In a small toy aircraft, the flight board carries a gyro and is screwed down at two opposite corners. Its front middle needs soft support against rattling and flexing. The board's underside lies 3.7 mm above the tray's floor. From a datum on the tray's centreline, with y pointing aft, the floor is free from x = -4.5 to 4.5 mm and from y = -15.7 to -3.8 mm; a post, a screw boss and a rib stand round that area. The support must stay put while the board is lowered onto it. One goes into each of 100,000 aircraft a year.

Soft support at this price means self-adhesive foam tape, die cut. It sticks to the floor first, so it can't shift when the board comes down.

The pad is 5 mm thick for a 3.7 mm gap. The board's screws squeeze it by 1.3 mm, about a quarter, so it keeps pressing on the board despite tolerances in tray and tape. Its plan is 8 × 10 mm, which leaves 0.5 mm at each side and nearly 2 mm in length for placing it by hand. As drawn, at y = -9, only 0.2 mm of that length lies between pad and rib, too little for a hand. The pad must move to y = -9.75, which leaves 0.95 mm at either end. The corners have a 2 mm radius.

CAD program (OpenSCAD, mm):

```openscad
// Board pad. Self-adhesive foam, drawn before it is squeezed.
// The origin is the middle of its sticky underside, which lies on the tray's floor at x = 0, y = -9 from the brief's datum.

$fn = 96;

BOARD_PAD = [8, 10, 5];
PAD_CORNER = 2;

module rounded_rectangle(size, r) {
    offset(r = r)
        square([size[0] - 2 * r, size[1] - 2 * r], center = true);
}

module pad(size = BOARD_PAD) {
    linear_extrude(height = size[2])
        rounded_rectangle(size, PAD_CORNER);
}

pad();
```
